A tailplane hangs between two fins and needs its outer surface. Axes: x aft from the leading edge, z along the span from the middle.

- The fins' faces are at z ±655.
- Ribs inside are 34 mm thick at x 61. From x 70 they taper 3° a side toward the hinge at x 195.
- Stringers, 3 mm thick, touch both flanks at x 90 and 126. Underneath they are interrupted for the servos, from z ±323 to ±379. A rear spar's flanges lie at x 164 to 174.
- Elevators with a nose radius of 10.6 mm swing ±25° about the hinge. Each has a horn 3 mm thick at z ±330, pointing down.
- Two servo units, 56 × 47 mm, enter from below at x 116, z ±352. Their covers' M3 screws stand 72 × 38 mm apart about x 116, z ±351.
- Load: 320 N, spread along the span.
- Rain and sun; 12 a year.

The 320 N bends the tailplane with 320 × 1.31/8 = 52 N·m, and the thin flanks must not buckle under it. Between the stringers 33 mm is free. At 0.38 mm, aluminium buckles there at about 3.6 × 70,000 × (0.38/33)² = 33 MPa. I estimate 25 MPa of stress. From the rear stringer to the spar's flange 36.5 mm is free, and the flank buckles at 3.6 × 70,000 × (0.38/36.5)² = 27 MPa. The tailplane is thinner there, so I estimate 25 × 14.2/16.0 = 22 MPa. Both stresses are to be confirmed by a load test.

One sheet of 5052 runs round the leading edge, so rain and airflow meet no seam there. It is laser-cut flat and rolled to a 6 mm nose radius. It spans the full 1,310 mm.

Both flanks end at x 187, 8 mm ahead of the hinge, and shroud the elevators' round noses without touching. Underneath are two 60 × 55 mm openings for the servos, each with four 3.4 mm screw holes. A notch 7 mm wide in the rear edge lets each horn swing.

The model, in OpenSCAD:

```openscad
// Tailplane skin.

$fn = 96;

CLEAR_3 = 3.4;
PLATE = 3.04;
TAIL_SKIN = 0.38;
WEB_AHEAD = 21;
BOOM_X = 670;
BOOM_W = 30;
TAIL_HINGE = 195;
TAIL_TAPER = 3;
TAIL_ARCS = [[170, 18], [40, 20], [6, 110]];  // [radius, turn] from the flank to the nose
TAIL_HALF = BOOM_X - BOOM_W / 2;
ELEVATOR_MIDDLE = 330;
COVE = 10;
SERVO_AXIS = 12;
SERVO_OFFSET = 10;
ARM_T = 4;
LINK = 90;
HORN_Z = (PLATE - ARM_T) / 2;
HATCH = [60, 55];
HATCH_AT = [SERVO_OFFSET, 20.5];
HATCH_SCREWS = [72, 38];

function polar(length, angle) = length * [cos(angle), sin(angle)];

// The points of a run of [flat, radius, turn] steps that turn left, moved inset to its left.
function trace(at, heading, steps, inset = 0, i = 0) =
    i == len(steps) ? [] :
    let (
        flat = steps[i][0],
        radius = steps[i][1],
        turn = steps[i][2],
        centre = at + polar(flat, heading) + polar(radius, heading + 90),
        n = ceil(turn)
    )
    concat(
        [for (k = [0:n]) centre + polar(radius - inset, heading - 90 + turn * k / max(n, 1))],
        trace(centre + polar(radius, heading + turn - 90), heading + turn, steps, inset, i + 1)
    );

// The foremost point of the nose, from the front end of the upper flank.
half_nose = trace([0, 0], 180 - TAIL_TAPER, [
    [0, TAIL_ARCS[0][0], TAIL_ARCS[0][1]],
    [1, TAIL_ARCS[1][0], TAIL_ARCS[1][1]],
    [1, TAIL_ARCS[2][0], TAIL_ARCS[2][1] / 2]
]);
tip = half_nose[len(half_nose) - 1];

// A symmetric section with its nose at the origin and flanks that end chord behind it.
function flank_length(chord) = (chord + tip[0]) / cos(TAIL_TAPER);
function tail_start(chord) = -tip - polar(flank_length(chord), 180 - TAIL_TAPER);
function tail_steps(chord) = [
    [0, 0, 0],
    [flank_length(chord), TAIL_ARCS[0][0], TAIL_ARCS[0][1]],
    [1, TAIL_ARCS[1][0], TAIL_ARCS[1][1]],
    [1, TAIL_ARCS[2][0], TAIL_ARCS[2][1]],
    [1, TAIL_ARCS[1][0], TAIL_ARCS[1][1]],
    [1, TAIL_ARCS[0][0], TAIL_ARCS[0][1]],
    [flank_length(chord), 0, 0]
];

TAIL_FLANK = tail_start(TAIL_HINGE)[1];  // half thickness at the hinge

// The section of a folded sheet that lies left of the run.
module folded(start, heading, steps, thickness) {
    a = trace(start, heading, steps);
    b = trace(start, heading, steps, thickness);
    polygon(concat(a, [for (i = [len(b) - 1:-1:0]) b[i]]));
}

module window(x0, x1, y0, y1, r) {
    offset(r = r) offset(delta = -r)
        translate([x0, y0]) square([x1 - x0, y1 - y0]);
}

// Where the servo hatch lies on the skin, under the servo's axis and in the plane of its arm.
module servo_seat() {
    depth = TAIL_FLANK * cos(TAIL_TAPER);
    translate([TAIL_HINGE, 0, ELEVATOR_MIDDLE - HORN_Z])
        rotate([0, 0, TAIL_TAPER])
            translate([-sqrt(pow(LINK, 2) - pow(depth - SERVO_AXIS, 2)), -depth, 0])
                rotate([90, 0, 0])
                    children();
}

// Openings for a servo, its cover's screws and the horn.
module hatch_opening() {
    translate([0, 0, -2]) linear_extrude(3) {
        window(HATCH_AT[0] - HATCH[0] / 2, HATCH_AT[0] + HATCH[0] / 2,
               HATCH_AT[1] - HATCH[1] / 2, HATCH_AT[1] + HATCH[1] / 2, 3);
        window(LINK - WEB_AHEAD + 0.5, LINK + 5, -4, 3, 1);
    }
    for (x = [-1, 1], z = [-1, 1])
        translate([HATCH_AT[0] + x * HATCH_SCREWS[0] / 2, HATCH_AT[1] + z * HATCH_SCREWS[1] / 2, 0])
            cylinder(d = CLEAR_3, h = 4, center = true);
}

module tailplane_skin() {
    chord = TAIL_HINGE - COVE + 2;
    difference() {
        linear_extrude(2 * TAIL_HALF, center = true)
            folded(tail_start(chord), 180 - TAIL_TAPER, tail_steps(chord), TAIL_SKIN);
        for (side = [0, 1])
            mirror([0, 0, side]) servo_seat() hatch_opening();
    }
}

tailplane_skin();
```
